- Two of these, one on each side of a hand grip, carry a tablet's tilting block between them and squeeze it, so that friction holds the tilt.
- Datum: the tilt axis; X points toward the tablet.
- Grip: 22 mm square, ending at X = -18, with M4 threads at X = -45 and -27.
- Block: 20 mm wide, radius 15 round the axis. A friction washer, 18 mm across and 1 thick, lies on each side of it.
- An M8 bolt passes through everything. A disc spring under its head and one under its nut press on the plates with about 400 N.
- A 4 mm pin, pressed into each plate at X = -11.5, ends the tilt in a groove of the block.
- Load at the axis: about 30 N.
- Seen by patients, and wiped daily.
- 100 a year.

The plate has to be stiff along the grip yet give a little sideways, or it would keep the springs' force from the washers. Aluminium 3 mm thick does both. Over the free 18 mm between grip and axis it bends about 0.2 mm under 400 N. That takes up only small tolerances of block and washers, for what bends the plate is lost to the washer: a gap of 0.05 mm at each side costs about 100 N, a quarter of the force, and 0.2 mm would cost all of it. Block and both washers together must therefore match the grip's 22 mm within 0.1 mm.

The outline is a strap 21 mm wide, just inside the grip's face, that runs into a disc of 17 mm radius. The disc covers the block's round back by 2 mm. One quarter of the disc is filled out to a square corner.

Laser cutting gives the outline and the two 4.5 mm screw holes. The bolt's hole and the pin's hole set the tilt axis and its end stops, so both are reamed in a jig, to 8.1 and 3.98 mm. The plate is flat and alike on both faces, so one part serves left and right. Black hard anodising protects it. The pin's hole is plugged in the bath, since the layer would narrow it by 0.03 to 0.05 mm, more than the 0.02 mm of its press fit.

The model, in FreeCAD:

```python
"""Fork plate."""

import math
import FreeCAD as App
import Part
from FreeCAD import Vector

CLEAR = {3: 3.4, 4: 4.5, 5: 5.5, 6: 6.6}

STOP_PIN = 4
PRESS = 0.02
FORK_T, FORK_R, FORK_START, FORK_STRAP = 3, 17, -52, 21
FORK_SCREWS = [(-45, 0), (-27, 0)]
TILT_BOLT = 8
KNUCKLE_STOP_R = 11.5
FORK_HOLES = [
    (TILT_BOLT + 0.1, (0, 0)),
    (STOP_PIN - PRESS, (-KNUCKLE_STOP_R, 0)),
]


def fork_outline():
    half = FORK_STRAP / 2
    strap_x = FORK_START + half
    corner_r = 2
    corner = -FORK_R + corner_r
    corner_mid = corner - corner_r * math.sqrt(0.5)

    strap_low = Vector(strap_x, -half, 0)
    inner = Vector(-FORK_R, -half, 0)
    corner_start = Vector(-FORK_R, corner, 0)
    corner_end = Vector(corner, -FORK_R, 0)
    round_start = Vector(0, -FORK_R, 0)
    round_end = Vector(-math.sqrt(FORK_R**2 - half**2), half, 0)
    strap_high = Vector(strap_x, half, 0)

    edges = [
        Part.LineSegment(strap_low, inner),
        Part.LineSegment(inner, corner_start),
        Part.Arc(corner_start, Vector(corner_mid, corner_mid, 0), corner_end),
        Part.LineSegment(corner_end, round_start),
        Part.Arc(round_start, Vector(FORK_R, 0, 0), round_end),
        Part.LineSegment(round_end, strap_high),
        Part.Arc(strap_high, Vector(FORK_START, 0, 0), strap_low),
    ]
    return Part.Face(Part.Wire([edge.toShape() for edge in edges]))


plate = fork_outline().extrude(Vector(0, 0, FORK_T))
for d, (x, y) in [(CLEAR[4], place) for place in FORK_SCREWS] + FORK_HOLES:
    plate = plate.cut(Part.makeCylinder(d / 2, FORK_T + 2, Vector(x, y, -1)))

result = plate
Part.show(result)
```
